- Closes the opening under a drone arm through which a finger guides the controllers' leads.
- Opening: 124 × 60 mm with 6 mm corners, in a 1.3 mm shell.
- Datum: the arm's axis, and the opening's centre along it. The shell's crown lies about 42.6 mm from the axis at the inboard end and 39.9 mm at the outboard end.
- Two ribs take 2.2 mm tapping screws on the centre line, 51 mm either side. Their bosses end 36.5 mm from the axis, in notches 8.4 mm wide. The ribs are 8 mm thick, and beside the notches they come within 0.2 mm of the shell's inside.
- Screw heads are 1.8 mm high and 4.2 mm across, and must not stand proud.
- Water that enters the arm must be able to leave here. The arm rises 5° from its root to the motors, so water in it runs inboard.
- Opened for service only; no load but air. 200 a year.

The hatch continues a tapered, curved shell and has two sunken screw seats. PA12 powder printing gives both at once and needs no tool for 200 pieces a year.

I keep the shell's 1.3 mm wall and leave a 0.5 mm gap all round, so the hatch is 123 × 59 mm. It has no seal, but the gap alone does not drain the arm: surface tension can hold some 29 mm of water over a 0.5 mm slit, and water runs on across it toward the root. So the hatch has two drains on its centre line, since each rib, with a boss in its notch, holds back most of the water that runs against it. One is an 8 mm hole 40 mm inboard of its middle, where water gathers against the inboard rib. It can hold at most 4 × 0.072 / (0.008 × 9810) = 3.7 mm of water, 1.3 mm of it within the wall. The other is a notch in its outboard edge, 8 mm wide and 5 mm deep, for water that comes from the motors' end; it stops 1.5 mm short of the outboard rib. With the gap it opens 8 × 5.5 mm, and can hold at most 4.5 mm.

Two 7.2 mm bosses stand on the ribs at 36.5 mm from the axis. Each has a 1.5 mm floor with a 2.6 mm hole, and a 4.8 mm counterbore above it. The heads therefore bear at 38 mm and end at 39.8 mm. At the outboard screw the surface lies at about 40.1 mm, so even there the head stays below it.

The model, in build123d:

```python
"""Arm hatch. Lets a finger guide the leads while a controller, plugged outside the arm, is pushed home; built crown up, though on the arm the crown faces down.
x runs outward along the arm's axis from the motors' axis, so the opening's centre is at x = -214."""

import functools
import math
from build123d import *

ARM = ((-695, 45, -52.5, 52.5, 3.5), (-678, 45, -52, 52, 3.5), (-470, 44.5, -47, 47, 3.3), (-270, 44, -42.5, 42.5, 3), (-157, 43, -40, 40, 2.8),
       (-112, 40.5, -39, 39, 2.35), (-68, 38, -38, 38, 2), (-54, 37.7, -37.7, 37.7, 2))
ARM_WALL = 1.3
FLANK_DRAFT = 0.055
VENT_AT = -214
VENT_SCREW = (51, 21)
HATCH_L, HATCH_W, HATCH_R = 124, 60, 6
CUT, KEEP = Mode.SUBTRACT, Mode.INTERSECT


def polar(radius, angle):
    return radius * math.cos(math.radians(angle)), radius * math.sin(math.radians(angle))


def level(z):
    return Plane.XY.offset(z)


def holes(plane, points, d):
    with BuildSketch(plane) as sketch:
        with Locations(*points):
            Circle(d / 2)
    return sketch.sketch


def oblong(plane, us, vs, radius=0):
    """A rectangle between two values on each axis of the plane."""
    with BuildSketch(plane) as sketch:
        with Locations((sum(us) / 2, sum(vs) / 2)):
            size = abs(us[1] - us[0]), abs(vs[1] - vs[0])
            RectangleRounded(*size, radius) if radius else Rectangle(*size)
    return sketch.sketch


def eased(rows, count):
    """Rows at even steps, on curves that pass through the given ones and never overshoot them."""
    steps = [math.hypot(b[0] - a[0], max(abs(v - u) for u, v in zip(a[1:4], b[1:4]))) for a, b in zip(rows, rows[1:])]
    rates = [[(v - u) / h for u, v in zip(a, b)] for a, b, h in zip(rows, rows[1:], steps)]
    slopes = [rates[0], *([2 * p * q / (p + q) if p * q > 0 else 0 for p, q in zip(a, b)] for a, b in zip(rates, rates[1:])), rates[-1]]
    out = []
    for i in range(count):
        s, k = i * sum(steps) / (count - 1), 0
        while k < len(steps) - 1 and s > steps[k]:
            s, k = s - steps[k], k + 1
        t, h = s / steps[k], steps[k]
        out.append([(1 + 2 * t) * (1 - t) ** 2 * a + t * (1 - t) ** 2 * h * p + t * t * (3 - 2 * t) * b + t * t * (t - 1) * h * q
                    for a, b, p, q in zip(rows[k], rows[k + 1], slopes[k], slopes[k + 1])])
    return out


@functools.cache
def fairing(rows, wall=0.0):
    """The arm as a solid along x, or the room one wall inside it."""
    rows, sections = eased(rows, 22), []
    for k, (x, width, bottom, top, full) in enumerate(rows):
        a, b = rows[max(k - 1, 0)], rows[min(k + 1, len(rows) - 1)]
        width, bottom, top = (v - way * wall * math.hypot(1, (b[i] - a[i]) / (b[0] - a[0])) for i, v, way in ((1, width, 1), (2, bottom, -1), (3, top, 1)))
        rays = [polar(1, 15 * i - 90) for i in range(24)]
        rays = [(c / (size := (abs(c) ** full + abs(s) ** full) ** (1 / full)), s / size) for c, s in rays]
        draft = FLANK_DRAFT * min(1, (full - 2) / 0.8)
        points = [Vector(x, (width + draft * (20 - abs(s) * (top - bottom) / 2)) * c, (top + bottom) / 2 + (top - bottom) / 2 * s) for c, s in rays]
        sections.append(Wire([Edge.make_spline(points, periodic=True, parameters=list(range(25)))]))
    return Solid.make_loft(sections)


def hatch_outline(grow):
    return oblong(Plane.XY, (VENT_AT - HATCH_L / 2 - grow, VENT_AT + HATCH_L / 2 + grow), (-HATCH_W / 2 - grow, HATCH_W / 2 + grow), HATCH_R + grow)


HATCH_SEAT = 38  # its screw heads bear this far from the arm's axis
DRAIN_AT, DRAIN_D = VENT_AT - 40, 8  # water gathers here, against the inboard rib
NOTCH_L, NOTCH_W = 5, 8  # drains what comes from the motors' end, and stops 1.5 short of the outboard rib
OUTER_EDGE = VENT_AT + HATCH_L / 2 - 0.5

screws = [(VENT_AT + x, 0) for x in (-VENT_SCREW[0], VENT_SCREW[0])]
with BuildPart() as hatch:
    extrude(hatch_outline(-0.5), 60)
    add(fairing(ARM, ARM_WALL), mode=CUT)
    extrude(holes(level(HATCH_SEAT - 1.5), screws, 7.2), 10)
    add(fairing(ARM), mode=KEEP)
    extrude(holes(level(HATCH_SEAT), screws, 4.8), 10, mode=CUT)
    extrude(holes(level(HATCH_SEAT), screws, 2.6), -2, mode=CUT)
    extrude(holes(Plane.XY, [(DRAIN_AT, 0)], DRAIN_D), 60, mode=CUT)
    extrude(oblong(Plane.XY, (OUTER_EDGE - NOTCH_L, OUTER_EDGE + 1), (-NOTCH_W / 2, NOTCH_W / 2)), 60, mode=CUT)

result = hatch.part
```
